- Drives the sun's bronze worm wheel in a valve actuator, and must hold it when the power is off, at a friction of 0.1.
- Lengths run along the shaft from the worm wheel's axis, minus toward the motor.
- Wheel: 44 teeth, module 1.25, throated for a right-handed worm of 15 mm pitch diameter, 35 mm away. Ratio 44:1.
- Ball bearing 608 (8 × 22 × 7 mm) from -54 to -47 mm, held in the housing both ways. Its inner ring is 12.5 mm across outside.
- Plain bush, 8 mm bore, from 33 to 45 mm.
- Spur wheel, 4.5 mm wide, from -58.2 to -62.7 mm: 6 mm bore with a flat 2.3 mm from its centre. It goes on last.
- The shaft enters from the motor's side through a 19 mm hole.
- Loads: 2.1 Nm from the motor, which torque switches cut off in a jam when the worm pushes with about 440 N endways; 1,160 N endways when a strong hand works against a jam.
- About 112 rpm, greased, -30 to 70 °C. 3,000 a year.

A ratio of 44:1 on 44 teeth means one start. Its lead angle is atan(1.25/15) = 4.8°, and tan 4.8° = 0.083 lies below the friction of 0.1, so the wheel can't drive the worm.

42CrMo4 is turned and the thread cut in one piece with the shaft. Nitriding hardens the flanks that slide on the bronze; the bearing seats are ground afterwards.

- **Thread.** It is 24 mm long and 17.5 mm across, so it passes the 19 mm hole. Necks of 11.6 mm at both ends lie just below its root and let the tool run out.
- **Thrust.** The neck's end is a shoulder for the ball bearing, and an M8 × 1 nut clamps the inner ring against it. This bearing takes the thrust both ways. The motor's full 2.1 Nm would push with 2.1 / (0.0075 × tan(4.8° + 6.1°)) = about 1.5 kN, over the bearing's static rating, so the bearing relies on the torque switches, which cut the motor off at about 440 N. The usual limit for thrust on so small a ball bearing is a quarter of its static rating of about 1.4 kN, or 350 N. The 440 N lies beyond it, and the 1,160 N of a strong hand is over three times the limit, so both have to be tested. The 8 mm tail is free to slide in its bush, so heat doesn't strain the shaft.
- **Drive end.** A 6 mm seat with a flat turns the spur wheel, and a clip groove keeps it on.

CAD program (build123d, mm):

```python
"""Motor worm."""

from math import pi, radians, tan
from build123d import *

TIGHT = 0.03
CHAMBER_FLOOR = -54
SPUR_W = 4.5
SPUR_BORE = 6
SPUR_FLAT = 2.3
WORM_M = 1.25
WORM_D = 15
WORM_L = 24
BACKLASH = 0.08
SLOW_Y = -58.2
SHAFT_D = 8
SLEEVE_L = 12
TAIL_Y = 33


def turned(profile, plane=Plane.XY, mode=Mode.ADD):
    """Revolves (r, z) points about the plane's z. A third number is the radius of the arc to that point, + clockwise."""
    with BuildSketch(Plane.XZ) as section:
        with BuildLine():
            for a, b in zip(profile, [*profile[1:], profile[0][:2]]):
                RadiusArc(a[:2], b[:2], b[2]) if len(b) > 2 else Line(a[:2], b)
        make_face()
    add(plane.location * Solid.revolve(section.sketch.face(), 360, Axis.Z), mode=mode)


def tube(bore, d, start, end):
    return [(bore / 2, start), (d / 2, start), (d / 2, end), (bore / 2, end)]


def shaft(profile, plane=Plane.XY, mode=Mode.ADD):
    turned([(0, profile[0][1]), *profile, (0, profile[-1][1])], plane, mode)


def groove_tip(module):
    return module * (pi / 2 + BACKLASH - 2.5 * tan(radians(20)))


def worm_groove(module, d, length):
    """Turns of a right-handed worm's groove, which passes through -x at z = 0."""
    lead, root, top = pi * module, d / 2 - 1.25 * module, d / 2 + 1.2 * module
    narrow = groove_tip(module) / 2
    wide = narrow + (top - root) * tan(radians(20))
    section = Face(Wire.make_polygon([(root, 0, -narrow), (top, 0, -wide), (top, 0, wide), (root, 0, narrow)]))
    one = Solid.sweep(section, Wire([Edge.make_helix(lead, lead, d / 2)]), is_frenet=True)
    count = int(length / lead / 2 + 1.5)
    return [Pos(Z=(k - 0.5) * lead) * one for k in range(-count, count + 1)]


def worm_blank(module, d, length):
    """The threaded length, with a run-out at each end."""
    neck, tip, end = d / 2 - 1.25 * module - 0.15, d / 2 + module, length / 2
    return [(neck, -end - 7.5), (neck, -end), (tip, -end), (tip, end), (neck, end), (neck, end + 7.5)]


WORM_CLIP, WORM_END, WORM_SEAT, WORM_THREAD = SLOW_Y - SPUR_W, SLOW_Y - SPUR_W - 2.3, (SPUR_BORE - TIGHT) / 2, CHAMBER_FLOOR + 1
WORM_BLANK = worm_blank(WORM_M, WORM_D, WORM_L)
MOTOR_WORM = [(WORM_SEAT - 0.3, WORM_END), (WORM_SEAT, WORM_END + 0.3), (WORM_SEAT, SLOW_Y), (SHAFT_D / 2 - 0.5, SLOW_Y), (SHAFT_D / 2, SLOW_Y + 0.5),
              (SHAFT_D / 2, WORM_THREAD), (4.003, WORM_THREAD + 0.6), (4.003, CHAMBER_FLOOR + 7), (WORM_BLANK[0][0], CHAMBER_FLOOR + 7), *WORM_BLANK[1:],
              (SHAFT_D / 2, WORM_BLANK[-1][1]), (SHAFT_D / 2, TAIL_Y + SLEEVE_L - 1), (SHAFT_D / 2 - 0.5, TAIL_Y + SLEEVE_L - 0.5)]
MOTOR_WORM_CLIP = tube(5, 7, WORM_CLIP - 0.8, WORM_CLIP)


def drive_flat(start, end, play=0):
    """What is milled off a shaft for the flat that turns a spur wheel."""
    with BuildPart() as part:
        with Locations((SPUR_FLAT - play + 1, 0, (start + end) / 2)):
            Box(2, SPUR_BORE, abs(end - start))
    return part.part


with BuildPart() as part:
    shaft(MOTOR_WORM)
    add(drive_flat(SLOW_Y, WORM_END, TIGHT), mode=Mode.SUBTRACT)
    turned(MOTOR_WORM_CLIP, mode=Mode.SUBTRACT)
    for turn in worm_groove(WORM_M, WORM_D, WORM_L):
        add(turn, mode=Mode.SUBTRACT, clean=False)

result = part.part
```
